The signal lead of a servo motor leaves through a two-piece outlet that closes round it. This is the lower piece; 20,000 are needed a year.

The origin lies on the motor cover's flat pad, y rearward:
- pad 31 wide, from y = -15 to 17.5, with a wire window 14 x 10 at y = 4.5;
- gasket 1 mm thick, to be squeezed to 0.8;
- M2 threads in the pad at x = ±10.25, y = -4 and 10.7; the screws come down through the lid;
- lid: meets this piece in a plane through the lead's axis, 8.1 mm high at the origin and rising 10° forward; there it is 29.4 wide and starts at y = -8.5, but for a collar round the lead, 13.4 across, that reaches forward to y = -11.5; a sealant that stays soft closes the joint;
- lead 6 mm thick, leaving forward, in a rubber grommet 6.5 long, 7.6 across with a 9 mm ridge, centred 7.9 mm ahead of the origin along the axis.

Expect splashes, and tugs on the lead.

The lead is laid in from above, so the base stops at the plane through its axis and holds the lower half of the grommet. It is injection-moulded in PBT-GF30 with 1.8 mm walls, 1.5 mm where the front leans, open below for the wires, and draws off its underside.

The foot is 30 x 29 mm and fits the pad. Its front leans back to meet the lid, and a saddle 13.7 mm wide stands out there under the lead. The half-round seat is 0.4 mm smaller in diameter than the grommet, so closing the lid squeezes the rubber by 0.2 mm all round, and a groove for the ridge takes tugs. The saddle is cored 2.9 mm deep from below, to keep thick plastic from sinking under the seal.

Four corner bosses pass the M2 screws. Each ends in a foot 4.2 mm across and 0.8 high, which stands on the pad. The feet carry the screw force, and the gasket gets 20% squeeze however hard the screws are driven.

The part in CadQuery (millimetres):

```python
"""Encoder outlet base."""

import math
import cadquery as cq

M2 = (2, 0.4, 1.6, 2.4)
MOULD_DRAFT = 1
SHUT_OFF = 3.5
WALL = 1.8
GASKET_GAP = 0.8
OUTLET_FOOT_D = 4.2
GROMMET_SQUEEZE = 0.2
OUTLET_W = 30
OUTLET_L = 29
OUTLET_R = 2.5
LID_FRONT = -8.5
SPLIT_Z, SPLIT_ANGLE = 8.1, 10  # base and lid part along the rising lead
OUTLET_SCREW_X, OUTLET_SCREW_YS = 10.25, (-4, 10.7)
OUTLET_BOSS = 6.8
COLLAR_R = 6.7
COLLAR_FRONT = -11.5
COLLAR_BACK = -4
SADDLE_W = 2 * COLLAR_R + 0.3
BEAD_D, BEAD_NECK_D, BEAD_L, BEAD_Y = 9, 7.6, 6.5, -7.9  # grommet of the encoder lead


def polar(radius, angle):
    return radius * math.cos(math.radians(angle)), radius * math.sin(math.radians(angle))


def rounded(width, length, radius):
    return cq.Sketch().rect(width, length).vertices().fillet(radius).reset()


OUTLET_SCREWS = [(side * OUTLET_SCREW_X, y) for y in OUTLET_SCREW_YS for side in (-1, 1)]
SPLIT = cq.Plane(origin=(0, 0, SPLIT_Z), xDir=(1, 0, 0), normal=(0, *polar(1, 90 - SPLIT_ANGLE)))  # its y runs back along the encoder lead


def lid_outline(wall):
    rear = OUTLET_L / 2
    sketch = rounded(OUTLET_W - 0.6 - 2 * wall, rear - LID_FRONT - 2 * wall, OUTLET_R - wall)
    return sketch.moved(cq.Location(SPLIT) * cq.Location((0, (LID_FRONT + rear) / 2, 0)))


def base_room(wall):
    """The outside of the encoder outlet's base, or with a wall the room inside it."""
    foot = rounded(OUTLET_W - 2 * wall, OUTLET_L - 2 * wall, OUTLET_R - wall)
    foot = foot.moved(cq.Location((0, 0, GASKET_GAP)))
    return cq.Workplane("XY").placeSketch(foot, lid_outline(wall)).loft(ruled=True)


def bead(less=0, past=0):
    """Half section (r, y) of the encoder lead's grommet, with a ridge that keeps it in its seat."""
    neck, ridge, half = (BEAD_NECK_D - less) / 2, (BEAD_D - less) / 2, BEAD_L / 2 + past
    return [(neck, -half), (neck, -2), (ridge, -0.7), (ridge, 0.7), (neck, 2), (neck, half)]


def bead_seat():
    steps = [(r, BEAD_Y + y) for r, y in bead(2 * GROMMET_SQUEEZE, 3)]
    points = [(0, steps[0][1]), *steps, (0, steps[-1][1])]
    return cq.Workplane(SPLIT).polyline(points).close().revolve(360, (0, 0), (0, 1))


middle, long = (COLLAR_FRONT + COLLAR_BACK) / 2, COLLAR_BACK - COLLAR_FRONT

room = base_room(WALL)
for y, into_wall in zip(OUTLET_SCREW_YS, (0, WALL)):  # screw bosses in the corners
    boss = rounded(OUTLET_BOSS + 2 * WALL, OUTLET_BOSS + 2 * into_wall, OUTLET_BOSS / 2 - 0.2)
    for side in (-1, 1):
        room = room.cut(
            cq.Workplane("XY", origin=(side * (OUTLET_SCREW_X + WALL), y + into_wall, GASKET_GAP))
            .placeSketch(boss)
            .extrude(2 * SPLIT_Z, taper=-MOULD_DRAFT)
        )
# a bar and a block under the lead; the block ends inside the bar
for width, length, back in ((OUTLET_W, 2.7, COLLAR_BACK), (SADDLE_W + 0.6, OUTLET_L, COLLAR_BACK - 1)):
    room = room.cut(
        cq.Workplane("XY", origin=(0, back - length / 2, GASKET_GAP))
        .rect(width, length)
        .extrude(2 * SPLIT_Z, taper=-SHUT_OFF)
    )

saddle = (  # saddle under the lead
    cq.Workplane("XY", origin=(0, middle, GASKET_GAP))
    .rect(SADDLE_W, long + 0.3)
    .extrude(2 * SPLIT_Z, taper=MOULD_DRAFT)
)
above_split = cq.Workplane(SPLIT).rect(2 * OUTLET_W, 2 * OUTLET_L).extrude(2 * SPLIT_Z)
core = (  # cored from below
    cq.Workplane("XY", origin=(0, middle - 0.3, GASKET_GAP))
    .placeSketch(rounded(SADDLE_W - 1.5, long - 2.5, 1))
    .extrude(2.9, taper=MOULD_DRAFT)
)
feet = cq.Workplane("XY").pushPoints(OUTLET_SCREWS).circle(OUTLET_FOOT_D / 2).extrude(GASKET_GAP)

base = base_room(0).union(saddle).cut(above_split).cut(room).cut(bead_seat()).cut(core).union(feet)
for x, y in OUTLET_SCREWS:
    screw_hole = cq.Solid.makeCone(M2[3] / 2 + 0.1, M2[3] / 2, SPLIT_Z + 1.5, pnt=cq.Vector(x, y, 0))
    base = base.cut(cq.Workplane(obj=screw_hole))

result = base
```
